- In a pipetting robot, used tips are pulled off under a plastic lip block that stands high above the deck. Two of these carry the block.
- Stripping pulls the block straight up with as much as 30 N, midway between the two, so each sees 15 N in tension, thousands of times a year.
- They stand on the deck plate, 20 mm apart. The deck is 7.94 mm thick and can be drilled from below.
- The block's underside is 62.2 mm above the deck. The block can be bored from below to suit, up to 4 mm deep. An M3 cap screw, 30 mm long, comes down through the block over each of the two, from a seat 24.8 mm above the block's underside.
- Stripped tips, 7.5 mm across the collar, fall between the two.
- A thin chute roof surrounds them and must carry no load.
- Quantity: 600 a year.

Fifteen newtons is nothing for a metal rod, so the tip's path and the threads set the size. I use 6.35 mm round 6061 bar. At 20 mm centres it leaves 13.65 mm between the two, and a 7.5 mm collar drops through freely. An M3 thread in each end still has about 1.7 mm of wall round it.

The length is 66.2 mm: 62.2 up to the block and 4 into its bore. That way the bore locates the block sideways and the screw only has to pull.

The part is sawn from bar, faced and tapped on the lathe, and anodised. Both ends are the same, with 11 mm of full thread and a 0.4 mm chamfer, so it can't be fitted the wrong way up. The chamfer also leads it into the bore.

The part in CadQuery (millimetres):

```python
"""Ejector post."""

import cadquery as cq

PITCH = {2: 0.4, 2.5: 0.45, 3: 0.5, 4: 0.7, 5: 0.8, 6: 1.0}
DECK = 108
CHUTE_TOP = 170
EJECTOR_FOOT = CHUTE_TOP + 0.2
EJECTOR_POST_D = 6.35
POST_SPIGOT = 4

d = EJECTOR_POST_D
length = EJECTOR_FOOT + POST_SPIGOT - DECK
m = 3
depth = 11
core_d = round(m - PITCH[m], 2)
core_depth = depth + 3 * PITCH[m]

result = (
    cq.Workplane("XY")
    .circle(d / 2)
    .extrude(length)
    .faces("<Z or >Z")
    .edges()
    .chamfer(0.4)
    .faces("<Z")
    .workplane()
    .cboreHole(core_d, m, depth, core_depth)
    .faces(">Z")
    .workplane()
    .cboreHole(core_d, m, depth, core_depth)
)
```
